Water must pass one way only through each of two valves in a hand-squeezed aquarium siphon, so 400,000 of these closing pieces are needed a year. Taking the centre of the port on the plate's downstream face as datum, the port is 9.5 mm across, the plate is 1.4 mm thick, and a slot of 4 by 1.3 mm, centred 8.2 mm above, is the only place to fasten to; the surrounding bore is 20 mm across with its axis 0.5 mm above the datum, and is free for 11.7 mm downstream; upstream of the plate there is a bore of 18 mm, free for 19 mm. The piece must open under a few centimetres of water, let grit by, shut against 20 kPa, and work in fresh or salt water at 5 to 40 °C.

Silicone stays soft over the whole temperature range, so disc, hinge and fastening can be one compression moulding.

The disc is 13 mm across, which covers the port by 1.75 mm, and 1.5 mm thick, so that 20 kPa over the port bends it at only about 0.25 MPa. The hinge is 0.8 mm thick, 1 mm long and 6 mm wide. It is moulded 2° past shut, so it presses the disc lightly on its seat. That force is small, and a dry flap may hang slightly open until back pressure shuts it.

The tang is 4.2 by 1.5 mm, 0.1 mm a side larger than the slot, and so plugs it. It is 1.2 mm long in a 1.4 mm plate, which pulls the root down behind a 0.6 mm barb. A 3 by 1 mm tail passes the slot freely. The assembler pulls on it until the barb catches, and it stays within the room upstream.

The part in FreeCAD (millimetres):

```python
"""Valve flap. A disc that its hinge presses flat on the seat. Its tail pulls a barbed tang through the seat's slot."""

import FreeCAD as App
import Part
from FreeCAD import Vector

LEAD_IN = 0.5
PLATE_T = 1.4
FLAP_D = 13
FLAP_T = 1.5
FLAP_SET = 2
HINGE_W, HINGE_T, HINGE_L = 6, 0.8, 1
SLOT_FOR_TANG, TANG_SQUEEZE, TANG_PULL = (4, 1.3), 0.1, 0.2  # the tang is TANG_PULL shorter than the plate is thick
TANG_L, TANG_AT, TANG_BARB = 5, 8.2, 0.6
TAIL_W, TAIL_T, TAIL_L = 3, 1, 15  # passes the slot freely, to pull the barb through by
ROOT_H, ROOT_T = 2.4, 1.2
HINGE_AT = TANG_AT - (ROOT_H + HINGE_L) / 2

width, thick = (size + 2 * TANG_SQUEEZE for size in SLOT_FOR_TANG)
catch = PLATE_T - TANG_PULL
bend = HINGE_AT - HINGE_L / 2


def block(x, z, length, w, h):
    """Box that starts at x and is centred on y = 0 and on z."""
    return Part.makeBox(length, w, h, Vector(x, -w / 2, z - h / 2))


flap = Part.makeCylinder(FLAP_D / 2, FLAP_T, Vector(0, 0, 0), Vector(1, 0, 0))
flap = flap.rotated(Vector(0, 0, bend), Vector(0, 1, 0), FLAP_SET)
flap = flap.cut(block(-1.5 * FLAP_T, HINGE_AT, 3 * FLAP_T, FLAP_D, HINGE_L))
hinge = block(0, HINGE_AT, HINGE_T, HINGE_W, HINGE_L)

root = block(0, TANG_AT, ROOT_T, HINGE_W, ROOT_H)
neck = block(-catch, TANG_AT, catch, width, thick)

sections = []
for x, w, t, barb in (
    (catch, width, thick, TANG_BARB),
    (catch + LEAD_IN, width, thick, TANG_BARB),
    (TANG_L, TAIL_W, TAIL_T, 0),
    (TAIL_L, TAIL_W, TAIL_T, 0),
):
    bottom, top = TANG_AT - t / 2 - barb, TANG_AT + t / 2
    sections.append(
        Part.makePolygon(
            [
                Vector(-x, -w / 2, bottom),
                Vector(-x, w / 2, bottom),
                Vector(-x, w / 2, top),
                Vector(-x, -w / 2, top),
                Vector(-x, -w / 2, bottom),
            ]
        )
    )
tang = Part.makeLoft(sections, True, True)  # solid, ruled

result = flap.multiFuse([hinge, root, neck, tang]).removeSplitter()
Part.show(result)
```
